This axle carries and drives one rear wheel of a combat robot; we need two a year.

Measured outward from the hub carrier's inner face:
- -8 to -0.4 mm: nylon yoke, bore 5.02, held by a 2 mm spring pin at -4.7. Inside -8 a joint moves.
- 0 to 5 and 16 to 21 mm: ball bearings, 5 mm bore.
- 21 to 28 mm: wheel hexagon, bore 5.02, driven by a 2 mm dowel at 25. The dowel is tight in the hexagon.
- 28 to 32 mm: the wheel's web, hole 5.3, then an M4 washer of 0.8 mm and a lock nut 5 mm high.

The wheel's middle plane is at 34 mm. Torque is 0.9 N m, and a landing puts 36 N on the wheel. The axle has to slide out through the bearings by hand once yoke and hexagon are off.

Yoke and hexagon already hold the axle endways, so it needs no collar. A plain shaft can then slide through both bearings from either side. It is turned from C45 and ground to 4.99 mm, a hand fit in the 5 mm bearings.

It starts at -7.5 mm, half a millimetre short of the moving joint. The full diameter ends at 31.5 mm, inside the web, so the nut clamps the wheel and not a shoulder. A 3 mm relief follows, then M4 thread to 39.5 mm, which passes right through the lock nut. Overall length is 47 mm.

Landing and torque are both worst at the cross holes. At the outer one the landing bends a section of about 3.9 mm³: 36 x 9 / 3.9 = 83 MPa. In torsion about 16 mm³ is left: 900 / 16 = 56 MPa. C45 carries both. The holes are parallel: 2 mm for the spring pin, and 2.02 mm for the dowel, so that it slides here and grips in the hexagon.

The model, in OpenSCAD:

```openscad
// Stub axle, along z with the wheel's end up. z = 0 is its inner end, 7.5 mm inside the hub carrier's inner face.
//
// JOINT_OUT, STUB_END and the names in _X are places measured outward from the robot's middle, where that face lies at 83.

$fn = 96;

DOWEL_D = 2;  // cross pins: ISO 2338 dowels and ISO 8752 spring pins
SLIP = 0.01;  // off a shaft that slides through its bearings by hand
END_FLOAT = 0.4;  // of a shaft or wheel between sintered faces
SHAFT_D = 5;
M4_RELIEF = [3, 1.5];  // diameter, width
JOINT_OUT = 68;
YOKE_DEPTH = 7;
YOKE_L = 13.5;
YOKE_BOSS_H = 1.1;
YOKE_PIN = 10.3;
HUB_X = JOINT_OUT + YOKE_L + YOKE_BOSS_H + END_FLOAT;
HUB_L = 21;
HEX_X = HUB_X + HUB_L;
HEX_L = 7;
HEX_PIN = 4;
STUB_D = SHAFT_D - SLIP;  // g6 in the 685 bearings
STUB_X = JOINT_OUT + YOKE_DEPTH + 0.5;
STUB_END = 122.5;
WEB_X = HEX_X + HEX_L;
WEB_T = 4;
STUB_THREAD_X = WEB_X + WEB_T - 0.5;

// (radius, z) of an M4 end with its relief, from the shoulder of a shaft of diameter d outward.
function threaded_end(d, shoulder, end) =
    let (relief = M4_RELIEF[0], width = M4_RELIEF[1])
    [
        [d / 2, shoulder - 0.3],
        [d / 2 - 0.3, shoulder],
        [relief / 2, shoulder],
        [relief / 2, shoulder + width],
        [2, shoulder + width],
        [2, end - 0.5],
        [1.5, end]
    ];

STUB_L = STUB_END - STUB_X;
STUB_SHOULDER = STUB_THREAD_X - STUB_X;
STUB_PINS = [  // z, diameter
    [JOINT_OUT + YOKE_PIN - STUB_X, DOWEL_D],
    [HEX_X + HEX_PIN - STUB_X, DOWEL_D + 0.02]
];

difference() {
    rotate_extrude()
        polygon(concat(
            [[0, 0], [STUB_D / 2 - 0.3, 0], [STUB_D / 2, 0.3]],
            threaded_end(STUB_D, STUB_SHOULDER, STUB_L),
            [[0, STUB_L]]
        ));
    for (pin = STUB_PINS)
        translate([0, 0, pin[0]])
            rotate([90, 0, 0])
                cylinder(d = pin[1], h = 2 * SHAFT_D, center = true);
}
```
